This tray stores 24 fibre splices, and two are stacked in a drawer, 6,000 a year. The upper one must open by hand to reach the lower, and a lid closes the stack with its top face at most 18.9 mm above the drawer's floor. From the tray's centre, the floor has M3 threads at x ±48 in collars 4.2 across and 1.1 high, and a 4 mm peg, 0.7 high, at (40, -20). There is 105 mm of room to each side and 57 to front and rear. The 1.4 mm lid has 2.5 mm hinge pins level with its top face, at y = 53, x 48 to 52 on both sides, and a front lip to y = -47.55 at x -76.5 to -63.5. Splices sit in two rubber holders, 32 x 30 x 7 mm, with sleeves up to 60 long. Fibre bends at 30 mm radius or more. Tubes may enter at any corner.

Both trays must be one moulding, so each has on its floor what the lid has: hinge pins behind and a lip in front. ABS gives the spring that the catches need. Two trays at 8.5 mm and a 1.4 mm lid make 18.4, inside the 18.9.

Forks at the back have 2.7 mm bores with 1.9 mm mouths, so 2.5 mm pins snap in. At the left front the wall runs on as a 1.9 mm arm with a barb. It hooks 1 mm over a tray's lip but 0.75 over the lid's, so the lid lets go first.

The plan is 164 x 100 mm with round ends. With holders 23 mm either side of centre, every sleeve is about 60 mm or more from the far wall, room for a 30 mm turn. Arcs of 30 mm radius and six tabs keep loops out and down. Each corner has a 5 mm tube entry and a bridge for a tie. Windows under the tabs let the mould form them from below.

The model, in CadQuery:

```python
"""Cassette."""

from math import cos, radians, sin, tan
import cadquery as cq

CLEAR_M3 = 3.4
PEG_HOLE = 4.6
BOSS_D, BOSS_H = 9.5, 3.3
POCKET_H, POCKET_D = 1.4, 4.8  # room under a boss for the floor's collar
TRAY_X, TRAY_Y, TRAY_H, TRAY_WALL, TRAY_DRAFT = 82, 50, 8.5, 1.4, 1
TRAY_EDGE = [(45, TRAY_Y), (56, 45), (76.5, 45), (76.5, 33), (72, 29)]  # from the long side to the round end
LUG_X, LUG_Y = TRAY_EDGE[2]
TRAY_SCREW_X, TRAY_PEG = 48, (40, -20)  # two screws hold the lower cassette, and a peg lets it in one way only
TUBE_Y, TUBE_W = 38.5, 5  # entries for buffer tubes and pigtails
BRIDGE_X, BRIDGE, TIE_WINDOW = 69, (7, 3.6), (3.2, 8)  # a 2.5 mm cable tie straps them to a bridge inside each entry
GUIDE_X, GUIDE_R, GUIDE_ANGLE, GUIDE_T, GUIDE_H = 35, 30, 50, 1.1, 5.5  # keep the stored loops out at the round ends
KEEPER_X, KEEPER_W, KEEPER_L = 24, 12, 12  # tabs over the fibre loops
HINGE_X, HINGE_Y, PIN_D, FORK_W, FORK_R = 50, 53, 2.5, 4, 2.4  # the pins' axis lies in the top of the floor or lid
FORK_BORE, FORK_MOUTH = PIN_D + 0.2, PIN_D - 0.6
FORK_FOOT = TRAY_WALL + FORK_R + 0.3  # it begins just above the fork of the cassette beneath
CHEEK_W, CHEEK_PLAY = 10, 0.2  # the arms that carry the pins
CATCH_ROOT, CATCH_X, CATCH_W, CATCH_T = 52.5, 63.5, 4, 1.9  # at the left, the front wall runs on as a spring arm with a barb
CATCH_RAMP, CATCH_LEAD, CATCH_H = 40, 50, 2.7  # slopes under and on the barb, and its height over the lip; a lift cams it out
TRAY_HOOK = 1
CATCH_PLAY = 0.3
BARB_Y = CATCH_T + CATCH_PLAY + TRAY_HOOK - TRAY_Y
ARM_FOOT, CATCH_FOOT = TRAY_WALL + 0.4, TRAY_WALL + CATCH_H + 0.3  # its head begins just above the barb of the cassette beneath
GRIP_W, GRIP_Y = 8, 52  # finger tab beside the barb
SIDES = (-1, 1)


def screw_bosses(body, spots):
    cone = cq.Solid.makeCone(BOSS_D / 2, BOSS_D / 2 - 0.2, BOSS_H)
    places = cq.Workplane("XY").pushPoints(spots)
    return (
        body.union(places.eachpoint(cone))
        .cut(cq.Workplane("XY").pushPoints(spots).circle(CLEAR_M3 / 2).extrude(BOSS_H))
        .cut(cq.Workplane("XY").pushPoints(spots).circle(POCKET_D / 2).extrude(POCKET_H))
    )


def tray_outline(z=0, inset=0):
    """Plan of the cassettes and their lid: round ends, and a lug at each corner where tubes come in."""
    x, y = TRAY_EDGE[-1]
    back = TRAY_EDGE[-2::-1] + [(-a, b) for a, b in TRAY_EDGE]
    front = [(-a, -b) for a, b in back]
    wire = (
        cq.Workplane("XY")
        .moveTo(x, -y)
        .threePointArc((TRAY_X, 0), (x, y))
        .polyline(back, includeCurrent=True)
        .threePointArc((-TRAY_X, 0), (-x, -y))
        .polyline(front, includeCurrent=True)
        .close()
        .val()
    )
    face = cq.Face.makeFromWires(wire)
    outline = face.fillet2D(2.5, face.Vertices()).outerWire()
    if inset:
        outline = outline.offset2D(-inset)[0]
    outline = outline.translate(cq.Vector(0, 0, z))
    return cq.Workplane("XY", origin=(0, 0, z)).newObject([outline]).toPending()


def tray_plate(hook):
    """What a cassette's floor and the lid both are: a plate with hinge pins, a lip under the catch's barb and a finger tab."""
    cheek_x, lip_y = HINGE_X - FORK_W / 2 - CHEEK_PLAY - CHEEK_W / 2, BARB_Y - hook
    lip = cq.Workplane("XY").box(LUG_X - CATCH_X, 6, TRAY_WALL, centered=False).translate((-LUG_X, lip_y, 0))
    grip = (
        cq.Workplane("XY")
        .box(GRIP_W, GRIP_Y - TUBE_Y, TRAY_WALL, centered=False)
        .edges("|Z")
        .fillet(2)
        .translate((-LUG_X, -GRIP_Y, 0))
    )
    plate = tray_outline().extrude(TRAY_WALL).union(lip).union(grip)
    for s in SIDES:
        cheek = cq.Workplane("XY", origin=(s * cheek_x, HINGE_Y - 3, 0)).rect(CHEEK_W, 6).extrude(TRAY_WALL)
        hinge = cq.Workplane("YZ", origin=(s * cheek_x, HINGE_Y, TRAY_WALL))
        knuckle = hinge.circle(TRAY_WALL).extrude(CHEEK_W / 2, both=True)
        pin = (
            cq.Workplane("YZ", origin=(s * cheek_x, HINGE_Y, TRAY_WALL))
            .circle(PIN_D / 2)
            .extrude(s * (CHEEK_W / 2 + CHEEK_PLAY + FORK_W))
        )
        plate = plate.union(cheek).union(knuckle).union(pin)
    return plate


def tray_catch():
    """The spring arm, and the barb at its end that holds the cassette or lid above."""
    inner, lip = CATCH_T - TRAY_Y, TRAY_H + TRAY_WALL
    ramp, lead = tan(radians(CATCH_RAMP)), tan(radians(CATCH_LEAD))
    nose, top = lip + TRAY_HOOK * ramp + 0.05, lip + CATCH_H
    arm = (
        cq.Workplane("XY", origin=(-CATCH_X - 1, -TRAY_Y, ARM_FOOT))
        .rect(CATCH_X + 1 - TRAY_EDGE[0][0], CATCH_T, centered=False)
        .extrude(TRAY_H - 0.5 - ARM_FOOT, taper=TRAY_DRAFT / 2)
    )
    room = (
        cq.Workplane("XY")
        .box(CATCH_W, 4 * CATCH_T, CATCH_FOOT, centered=(False, True, False))
        .translate((1 - CATCH_X - CATCH_W, -TRAY_Y, 0))
    )
    barb = (
        cq.Workplane("YZ", origin=(-CATCH_X, 0, 0))
        .polyline([
            (-TRAY_Y, CATCH_FOOT), (inner, CATCH_FOOT), (inner, nose - (BARB_Y - inner) * ramp), (BARB_Y, nose),
            (BARB_Y - (top - nose) / lead, top), (-TRAY_Y, top),
        ])
        .close()
        .extrude(-CATCH_W)
    )
    return arm.cut(room).union(barb)


def tray_fork():
    """The pin of the cassette or lid above snaps in between its two prongs."""
    axis = TRAY_H + TRAY_WALL
    foot_l, foot_h = HINGE_Y - LUG_Y - 1, TRAY_WALL + 0.6
    prongs = (
        cq.Workplane("YZ", origin=(0, HINGE_Y, (FORK_FOOT + axis + FORK_R) / 2))
        .slot2D(axis + FORK_R - FORK_FOOT, 2 * FORK_R, 90)
        .extrude(FORK_W / 2, both=True)
    )
    foot = (
        cq.Workplane("YZ", origin=(0, HINGE_Y - foot_l / 2, FORK_FOOT + foot_h / 2))
        .rect(foot_l, foot_h)
        .extrude(FORK_W / 2, both=True)
    )
    bore = cq.Workplane("YZ", origin=(0, HINGE_Y, axis)).circle(FORK_BORE / 2).extrude(FORK_W, both=True)
    mouth = (
        cq.Workplane("YZ", origin=(0, HINGE_Y, axis))
        .slot2D(2 * (axis - FORK_FOOT - TRAY_WALL), FORK_MOUTH, 90)
        .extrude(FORK_W, both=True)
    )
    return prongs.union(foot).cut(bore).cut(mouth)


def keeper_plan(z=0, grow=0):
    """Rectangles of the fibre keepers: one at each round end, two on each long side."""
    length, width = 2 * KEEPER_L + grow, KEEPER_W + grow
    return (
        cq.Workplane("XY", origin=(0, 0, z))
        .pushPoints([(s * TRAY_X, 0) for s in SIDES])
        .rect(length, width)
        .pushPoints([(s * KEEPER_X, k * TRAY_Y) for s in SIDES for k in SIDES])
        .rect(width, length)
    )


def tray_windows():
    """The room under the fibre keepers, which the mould reaches through the floor."""
    height = TRAY_H - TRAY_WALL
    inside = tray_outline(inset=TRAY_WALL + 0.1).extrude(height, taper=TRAY_DRAFT / 2)
    return keeper_plan(grow=2).extrude(height, taper=3).intersect(inside)


def bend_guide():
    """A curved rib, round at both ends."""
    r_in, r_out = GUIDE_R - GUIDE_T / 2, GUIDE_R + GUIDE_T / 2
    c, s = cos(radians(GUIDE_ANGLE / 2)), sin(radians(GUIDE_ANGLE / 2))
    return (
        cq.Workplane("XY", origin=(GUIDE_X, 0, TRAY_WALL))
        .moveTo(r_out * c, -r_out * s)
        .threePointArc((r_out, 0), (r_out * c, r_out * s))
        .tangentArcPoint((r_in * c, r_in * s), relative=False)
        .threePointArc((r_in, 0), (r_in * c, -r_in * s))
        .tangentArcPoint((r_out * c, -r_out * s), relative=False)
        .close()
        .extrude(GUIDE_H, taper=0.6)
    )


def at_guide_foot(edge):
    p = edge.Center()
    return (
        abs(p.z - TRAY_WALL) < 0.01
        and abs(abs(p.x) - GUIDE_X - GUIDE_R) < 3.5
        and abs(p.y) < GUIDE_R / 2
    )


depth = TRAY_H - TRAY_WALL
hollow = (
    tray_outline(TRAY_H, TRAY_WALL)
    .extrude(-depth, taper=TRAY_DRAFT)
    .faces("<Z")
    .edges()
    .fillet(0.35)
)

tray = (
    tray_outline(TRAY_WALL)
    .extrude(depth, taper=TRAY_DRAFT)
    .union(tray_plate(TRAY_HOOK))
    .union(tray_catch())
)
tray = (
    tray.edges()
    .filter(lambda edge: abs(edge.tangentAt(0.5).z) > 0.9)
    .edges(cq.selectors.NearestToPointSelector((-CATCH_ROOT, CATCH_T - TRAY_Y, TRAY_H / 2)))
    .fillet(0.4)  # the arm's root
)
for s in SIDES:
    tray = tray.union(tray_fork().translate((s * HINGE_X, 0, 0)))
tray = tray.cut(hollow)

entries = (
    cq.Workplane("XY", origin=(0, 0, TRAY_H))
    .rarray(2 * LUG_X, 2 * TUBE_Y, 2, 2)
    .rect(4 * TRAY_WALL, TUBE_W)
    .extrude(2 * TRAY_WALL - TRAY_H, taper=3)
)
tray = tray.cut(entries)  # tube entries

bridges = (
    cq.Workplane("XY", origin=(0, 0, TRAY_WALL))
    .rarray(2 * BRIDGE_X, 2 * TUBE_Y, 2, 2)
    .rect(*BRIDGE)
    .extrude(TRAY_WALL)
)
tie_windows = cq.Workplane("XY").rarray(2 * BRIDGE_X, 2 * TUBE_Y, 2, 2).rect(*TIE_WINDOW).extrude(TRAY_WALL)
tray = tray.union(bridges).cut(tie_windows)  # tie bridges

keepers = (
    keeper_plan(TRAY_WALL)
    .extrude(depth)
    .edges("|Z")
    .fillet(2)
    .intersect(tray_outline(TRAY_WALL, TRAY_WALL / 2).extrude(depth))
)
tray = tray.union(keepers).cut(tray_windows())  # keepers over the fibre loops

guide = bend_guide()
tray = tray.union(guide).union(guide.rotate((0, 0, 0), (0, 0, 1), 180))  # bend guides
tray = tray.edges().filter(at_guide_foot).fillet(0.3)

tray = screw_bosses(tray, [(s * TRAY_SCREW_X, 0) for s in SIDES])
tray = tray.cut(cq.Workplane("XY").center(*TRAY_PEG).circle(PEG_HOLE / 2).extrude(TRAY_WALL))

result = tray
```
